A finger-bend sensor has two copper electrodes, each 6.35 mm wide and 70 mm long (the ring finger's upper one narrows to 3 mm beyond its first 7 mm), and two of these parts lie between them, one on the other, shifted 1 mm to either side of the centre line. They must keep the electrodes apart everywhere and let the sensor's resistance fall from about 2,000 to 100 ohms as bending presses the layers together. The electrodes start 5 mm above this part's lower end, the whole sensor may be 12 mm wide, and a wire loop inside the lower electrode lifts the layers by 0.64 mm as far as 11.7 mm from that end. Ten go into each glove, 1,500 a year, for indoor use.

The material does the sensing: a carbon-filled, piezoresistive polypropylene film, 0.1 mm thick and under 500 ohm cm. Straight through, one film adds only 500 × 0.01 / 4.4 = 1.1 ohms, or 500 × 0.01 / 2.33 = 2.1 ohms under the ring finger's narrow electrode, so the reading comes from contact pressure on its faces. The 2,000 and 100 ohms are still to be tested.

It is a plain rectangle of 10 × 80 mm, laser-cut to size. Shifted by 1 mm, it still reaches 0.8 mm past the electrode on the narrow side, and it overlaps 5 mm at each end. Two films shifted opposite ways fill the 12 mm width exactly.

Over the wire loop the film lies raised and flat for 12 mm. It then comes down at 14 degrees through 10 mm radii and is level again at 17 mm. It is limp enough to take this step as the layers are pressed together, so it needs no forming tool.

The model, in CadQuery:

```python
"""Resistive film."""

import math
import cadquery as cq

FILM = 0.1
CORE_D = 0.64  # solid hook-up wire, 22 AWG, UL 1007
FILM_W = 10
FILM_L = 80
RAMP_AT, RAMP_ANGLE, RAMP_R = 12, 14, 10  # foils and films come down off the inner wire's loop

t = FILM
a, mid = math.radians(RAMP_ANGLE), RAMP_R + t / 2
slope = (CORE_D - 2 * mid * (1 - math.cos(a))) / math.sin(a)
span = 2 * mid * math.sin(a) + slope * math.cos(a)


def bend(r):
    """How far a bend of radius r runs along the film, and how far it drops."""
    return r * math.sin(a), -r * (1 - math.cos(a))


inner, outer = bend(RAMP_R), bend(RAMP_R + t)
run, fall = slope * math.cos(a), -slope * math.sin(a)

result = (
    cq.Workplane("YZ")
    # underside, from the foot to the top
    .moveTo(0, CORE_D)
    .lineTo(RAMP_AT, CORE_D)
    .tangentArcPoint(inner)
    .line(run, fall)
    .tangentArcPoint(outer)
    .lineTo(FILM_L, 0)
    # upper side, back to the foot
    .lineTo(FILM_L, t)
    .lineTo(RAMP_AT + span, t)
    .tangentArcPoint((-inner[0], -inner[1]))
    .line(-run, -fall)
    .tangentArcPoint((-outer[0], -outer[1]))
    .lineTo(0, CORE_D + t)
    .close()
    .extrude(FILM_W / 2, both=True)
)
```
